The nose leg of a 75 kg unmanned aircraft turns in two bearings, one in each lug of an aluminium block. Design that bearing.

- Housing: a 22.00 mm bore through a lug 14 mm thick.
- Shaft: a ground steel journal, 17.47 mm in diameter, that steers ±30°.
- The lugs' inner faces are 82 mm apart. Between them a collar and spacer, 77.8 mm long together, turn with the shaft. The collar is 28 mm across and the spacer 22 mm.
- The bearings must also carry end thrust from that stack, with about 0.2 mm of end play.
- Landing loads: 2.7 kN radial on one bearing, 0.42 kN axial.
- Outdoors, with dust and rain.
- 24 a year.

The bearing swings slowly under short, high loads, so a plain bush is enough. Phosphor bronze runs well on ground steel as long as it is greased. Bore, journal and flange faces get waterproof grease at assembly, which also helps to keep out dust and rain. The bush has no grease hole, so the leg is drawn out to clean and grease it again, at least once a year. With 15 mm of plain bore the pressure is 2,700/(17.5 × 15) = 10 MPa.

A flange takes the thrust. It is 28 mm across, to match the collar. Two flanges of 2 mm fill the 4.2 mm left between lugs and stack, less 0.2 mm of play.

The seat is 22.04 mm, a 0.04 mm press fit. I expect pressing to close the bore by 0.03 mm, so it is turned to 17.56 mm and ends 0.06 mm larger than the journal. Bore and seat are cut in one chucking, which keeps them concentric. An undercut 0.3 mm deep below the flange lets it sit flat on the lug. Chamfers of 0.5 mm lead the bush into the housing and the shaft into the bush.

The part in build123d (millimetres):

```python
"""Steering bush."""

from functools import cache
from build123d import *

LEAD_IN = 0.5
BLOCK_LUG = 14
BUSH_D = 22
BUSH_FLANGE = 2
ARM_BORE = 17.5
JOURNAL = ARM_BORE - 0.03  # ground


def turned(*points):
    """A profile of (radius, z) points, to revolve about Z."""
    return Face(Wire.make_polygon([(r, 0, z) for r, z in points]))


COLLAR_D = 28
BUSH_BORE, BUSH_SEAT, UNDERCUT = JOURNAL + 0.09, BUSH_D + 0.04, (0.3, 1.1)  # the bore closes by 0.03 when the bush is pressed in


@cache
def make_steering_bush():
    bore, seat, rim, (deep, wide) = BUSH_BORE / 2, BUSH_SEAT / 2, COLLAR_D / 2, UNDERCUT
    with BuildPart() as bush:
        revolve(turned((bore, LEAD_IN - BLOCK_LUG), (bore + LEAD_IN, -BLOCK_LUG), (seat - LEAD_IN, -BLOCK_LUG), (seat, LEAD_IN - BLOCK_LUG), (seat, -wide), (seat - deep, -wide), (seat - deep, 0),
                       (rim, 0), (rim, BUSH_FLANGE), (bore + LEAD_IN, BUSH_FLANGE), (bore, BUSH_FLANGE - LEAD_IN)), Axis.Z)
    return bush.part


result = make_steering_bush()
```
